A glowing band across the front of a delivery robot shows guests its state. It sits between the black door frame below and the black head above.

Heights are from the top face of the 3 mm steel head plate; x/y are from the robot's middle, y rearward. The door frame ends at −11, where it is glued to the band, and the head begins at 3.6. To the sides, the white shell leaves an opening 269 mm wide. The band must lie flush in the body's curved skin, whose front is at y −213. The plate's front edge is at y −201 and has M4 threads at ±95/−178.

An adhesive LED strip, 9 mm high, has to sit behind it with its lead coming down at 40/−205. Single LEDs shouldn't show. Guests may knock it with trolleys. One per robot, 3,000 a year.

Light has to pass and knocks have to be survived, which points to polycarbonate, here in a diffusing grade that helps to blur the single LEDs. A mould gives the curve of the skin directly.

The section is an angle. A 3 mm wall stands in the skin from −11 to +3 mm, and the LED strip sticks to its back. There the light has only about 3 mm to spread, so LEDs that stand further apart would still show as dots. The strip has to be a dot-free one, with its LEDs 3 mm apart at most. At the top a flange, 3 mm thick, runs inward to 32 mm behind the skin and lies on the head plate. It carries the band, so no fixing shows in the lit face.

Two 5 mm holes in the flange take M4 screws into the plate. A third lets the strip's lead down ahead of the plate's edge.

The band is about 267 mm wide, which leaves a gap to the white shell on each side, from about 0.5 mm at the lower edge to 1 mm at the top. Its ends lean by 1 degree, so it leaves a mould that parts at the lower edge. The sprue sits on the flange, hidden under the head.

CAD program (CadQuery, mm):

```python
"""Light arc. Heights are from the floor here: the head plate's top face lies at z = 715."""

import math
import cadquery as cq

FULLNESS = 2.8  # power of the plan's superellipse
WALL = 3
SEAM = 0.6
DRAFT = 1
BODY_FOOT = (228, 190, 230, 224)
BODY_SHOULDER = (720, 178, 213, 169)
FRONT_HALF = 134.5
ARC_LOW, ARC_HIGH = 704, 718


def pair(x, y):
    return [(x, y), (-x, y)]


PLATE_T = 3
HEAD_Z = 712
HEAD_TOP = HEAD_Z + PLATE_T
ARC_SCREWS = pair(95, -178)
LIGHT_WAY = (40, -205.5)


def level(z):
    return cq.Workplane("XY", origin=(0, 0, z))


def ring(row, inset=0):
    """The plan outline of one row."""
    z, half, front, rear = row
    points = []
    for k in range(24):
        s, c = math.sin(k * math.pi / 12), math.cos(k * math.pi / 12)
        reach = (abs(c) ** FULLNESS + abs(s) ** FULLNESS) ** (-1 / FULLNESS)
        y = (rear - front) / 2 + ((rear + front) / 2 - inset) * reach * c
        points.append(cq.Vector((inset - half) * reach * s, y, z))
    edge = cq.Edge.makeSpline(points, periodic=True, parameters=list(range(25)))
    return cq.Wire.assembleEdges([edge])


def body_band(low, high, inset=0):
    """A slice of the body's flanks."""
    shares = [(z - BODY_FOOT[0]) / (BODY_SHOULDER[0] - BODY_FOOT[0]) for z in (low, high)]
    rows = [[a + (b - a) * share for a, b in zip(BODY_FOOT, BODY_SHOULDER)] for share in shares]
    return cq.Workplane(obj=cq.Solid.makeLoft([ring(row, inset) for row in rows], True))


def arc_zone():
    outline = cq.Sketch().rect(2 * (FRONT_HALF - SEAM - 0.2), 72).vertices().fillet(1)
    return level(ARC_LOW - 1).center(0, -200).placeSketch(outline).extrude(16, taper=DRAFT)


holes = level(HEAD_TOP).pushPoints(ARC_SCREWS + [LIGHT_WAY]).circle(5 / 2).extrude(8, both=True)

arc = (
    body_band(ARC_LOW, ARC_HIGH)
    .cut(body_band(ARC_LOW - 1, HEAD_TOP, WALL))
    .cut(body_band(ARC_LOW, ARC_HIGH + 1, 32))  # leaves the flange that lies on the head plate
    .intersect(arc_zone())
    .cut(holes)
)

result = arc
```
